- Needed: 1,000 a year, one in each welding turntable, to hold the table spindle's two ball bearings in the head.
- Datum: the upper face of the head's 4 mm top plate, on the spindle axis. The plate's hole is cut to suit.
- Bearings: 62 mm outside, 14 mm wide. The upper one's top face lies 6 mm above the datum, the lower one's underside 58 mm below it.
- Spindle and bearings should go in and out of the head as one unit.
- Neighbours: a gearhead's flat wall 36.5 mm from the axis, below the plate; nuts on top of the plate, their edges 50 mm from the axis; a gear 8 mm above the datum. M6 x 10 screws can come from below.
- Loads: 1.4 kN radial on the upper bearing, 450 N along the axis.

Both seats must share one axis, and the gearhead leaves little room around them. A sleeve turned from heavy S235 tube gives both. Outside it is 70 mm, which clears the gearhead by 1.5 mm and leaves a 4 mm wall round the bearings.

The seats are 61.98 mm, for a light press fit. Between them the bore narrows to 56 mm, so each outer ring has a 3 mm shoulder and the pair is located along the axis. The second seat is bored in soft jaws that grip the finished outside.

A flange 96 mm across and 6 mm thick rests on the plate, inside the nuts and 2 mm below the gear. Four M6 threads on an 82 mm circle take the screws from below, with 6 mm of engagement. Undo them and, with the covers off, the whole unit comes out.

CAD program (build123d, mm):

```python
"""Bearing housing. z runs up the spindle axis; the datum, the plate's upper face, is at z = HEAD_TOP = 33."""

from math import cos, radians, sin
from build123d import *

BREAK = 0.5  # chamfer on turned edges
HEAD_TOP = 33
BEARING_D = 62
BEARING_W = 14
BEARING_SPAN = 50
HOUSING_TOP, HOUSING_D, HOUSING_SCREW_R = HEAD_TOP + 6, 70, 41
UPPER_BEARING = HOUSING_TOP - BEARING_W
LOWER_BEARING = UPPER_BEARING - BEARING_SPAN
HOUSING = [(HOUSING_D, LOWER_BEARING, HEAD_TOP), (96, HEAD_TOP, HOUSING_TOP)]
BEARING_SEAT = BEARING_D - 0.02  # N7
HOUSING_BORE = [(BEARING_SEAT, LOWER_BEARING, LOWER_BEARING + BEARING_W), (56, LOWER_BEARING + BEARING_W, UPPER_BEARING), (BEARING_SEAT, UPPER_BEARING, HOUSING_TOP)]


def polar(r, angle):
    return r * cos(radians(angle)), r * sin(radians(angle))


def ring(r, count, start=0):
    return [polar(r, start + k * 360 / count) for k in range(count)]


HOUSING_SCREWS = ring(HOUSING_SCREW_R, 4, 45)


def contour(steps, inside=False, edge=BREAK):
    """(radius, z) along the steps of a shaft or a bore, with every outer edge chamfered."""
    points, out = [], -1 if inside else 1
    for k, (d, start, end) in enumerate(steps):
        proud = [not 0 <= j < len(steps) or out * (d - steps[j][0]) > 2 * edge for j in (k - 1, k + 1)]
        points += [(d / 2 - out * edge, start), (d / 2, start + edge)] if proud[0] and edge else [(d / 2, start)]
        points += [(d / 2, end - edge), (d / 2 - out * edge, end)] if proud[1] and edge else [(d / 2, end)]
    return points


def half_section(steps, bore=None, edge=BREAK):
    """The sketch that a turned piece is revolved from."""
    inner = contour(bore, True, edge) if bore else [(0, steps[0][1]), (0, steps[-1][2])]
    with BuildSketch(Plane.XZ) as section:
        Polygon(*contour(steps, False, edge), *reversed(inner), align=None)
    return section.sketch


with BuildPart() as housing:
    revolve(half_section(HOUSING, HOUSING_BORE), Axis.Z)
    with Locations(*HOUSING_SCREWS):
        Hole(6 / 2)

result = housing.part
```
